This part ties a robot wheel's fixed axle to its brake and to a link that takes the drive torque, out in rain and spray; 200 are needed a year. Measured from the axle's centre, it must lock a 15 mm axle over 12 mm of length by a flat 6.3 mm below the centre, against which a 36 mm long plate is pressed by two M5 screws 23 mm apart; on its outboard face sits a 90 mm brake with four M4 threads at 0, 90, 180 and 270° on a 76 mm circle and a 9 mm cable boot at 45° or 135°. The link's bush, 14 mm across and 5 long, sits 54 mm straight above, its screw and 16 mm washer have to end inboard of the brake's face, and the motor's peak of 20 N m reaches the link as 370 N.

The axle must not turn under 20 N m, and its plate presses from below. A saddle open below takes it. The sole lies 6.0 mm under the centre, 0.3 mm short of the flat, so the plate bears on the axle and not on the knuckle. Two M5 at 3 N m pull with about 3 kN each; on the flat's half width of 4.07 mm that alone holds 24 N m.

Two ears and the horn's root take three brake screws. The fourth thread lies below the saddle and stays empty. The waist between ears and horn leaves the cable boot free on either side, so one shape serves all wheels.

Above 43 mm the horn steps from 12 to 5 mm, which suits the bush and sinks its screw below the brake's face. There 370 N × 11 mm / 403 mm³ is 10 MPa. It is milled from 6061 plate in three set-ups, then painted.

CAD program (FreeCAD, mm):

```python
"""Knuckle."""

import math

import FreeCAD as App
import Part
from FreeCAD import Vector

LINK_H = 54
LINK_T = 5
LINK_R = 10
LINK_BUSH_D = 14
KNUCKLE_T = 12
KNUCKLE_STEP = 43
AXLE_D = 15
CLAMP_PITCH = 23
CLAMP_GAP = 0.3
BRAKE_PCD = 76
AXLE_FLAT = 6.3
CORE = {3: 2.5, 4: 3.3, 5: 4.2, 6: 5, 8: 6.8}
CLAMP_THREAD = (5, 12, 15)


def polar(r, angle):
    a = math.radians(angle)
    return Vector(r * math.cos(a), r * math.sin(a), 0)


def pair(pitch, centre=(0, 0)):
    return [(centre[0] + k * pitch / 2, centre[1]) for k in (-1, 1)]


def drilled(d, depth, places, direction):
    """Holes, each from its place along the direction."""
    return [Part.makeCylinder(d / 2, depth, p, direction) for p in places]


def blind_threads(sizes, places, direction):
    size, thread_depth, hole_depth = sizes
    return drilled(size, thread_depth, places, direction) + drilled(CORE[size], hole_depth, places, direction)


def block(xs, ys, zs):
    return Part.makeBox(*(b - a for a, b in (xs, ys, zs)), Vector(xs[0], ys[0], zs[0]))


def rounded_polygon(corners):
    """Face from (point, corner radius) pairs."""
    points = [Vector(x, y, 0) for (x, y), _ in corners]
    arcs = []
    for i, (_, radius) in enumerate(corners):
        p = points[i]
        u = (points[i - 1] - p).normalize()
        v = (points[(i + 1) % len(points)] - p).normalize()
        angle = u.getAngle(v) / 2
        setback = radius / math.tan(angle)
        middle = p + (u + v).normalize() * (radius / math.sin(angle) - radius)
        arcs.append((p + u * setback, middle, p + v * setback))
    edges = []
    for i, (start, middle, end) in enumerate(arcs):
        edges.append(Part.Arc(start, middle, end).toShape())
        edges.append(Part.LineSegment(end, arcs[(i + 1) % len(arcs)][0]).toShape())
    return Part.Face(Part.Wire(edges))


BRAKE_SCREWS = [polar(BRAKE_PCD / 2, 90 * k) for k in range(4)]
KNUCKLE_SCREWS = BRAKE_SCREWS[:3]


def knuckle_outline():
    """About the axle: a saddle with two ears for the brake, and a horn for the link."""
    sole, ear = CLAMP_GAP - AXLE_FLAT, BRAKE_PCD / 2 + 8
    half = [((22, sole), 6), ((30, -8), 6), ((ear, -8), 7), ((ear, 8), 7), ((19, 11), 6), ((12, 22), 6), ((LINK_R, LINK_H + LINK_R), 9)]
    corners = half + [((-x, y), radius) for (x, y), radius in half[::-1]]
    r = AXLE_D / 2
    right, left = Vector(r, 0, 0), Vector(-r, 0, 0)
    slot = Part.Wire([
        Part.Arc(right, Vector(0, r, 0), left).toShape(),
        *Part.makePolygon([left, Vector(-r, -AXLE_D, 0), Vector(r, -AXLE_D, 0), right]).Edges,
    ])
    return rounded_polygon(corners).cut(Part.Face(slot)).Faces[0]


CLAMP_TAPS = [Vector(x, CLAMP_GAP - AXLE_FLAT, 0) for x, _ in pair(CLAMP_PITCH)]

half = KNUCKLE_T / 2
knuckle = knuckle_outline().translated(Vector(0, 0, -half)).extrude(Vector(0, 0, KNUCKLE_T))
knuckle = knuckle.cut(block((-20, 20), (KNUCKLE_STEP, 2 * LINK_H), (LINK_T - half, half)))

holes = drilled(LINK_BUSH_D, KNUCKLE_T, [Vector(0, LINK_H, half)], Vector(0, 0, -1))
holes += blind_threads(CLAMP_THREAD, CLAMP_TAPS, Vector(0, 1, 0))
for p in KNUCKLE_SCREWS:
    base = p + Vector(0, 0, -half)
    holes.append(Part.makeCylinder(2.25, KNUCKLE_T, base))
    holes.append(Part.makeCone(4.5, 0, 4.5, base))
for hole in holes:
    knuckle = knuckle.cut(hole)

result = knuckle.removeSplitter()
Part.show(result)
```
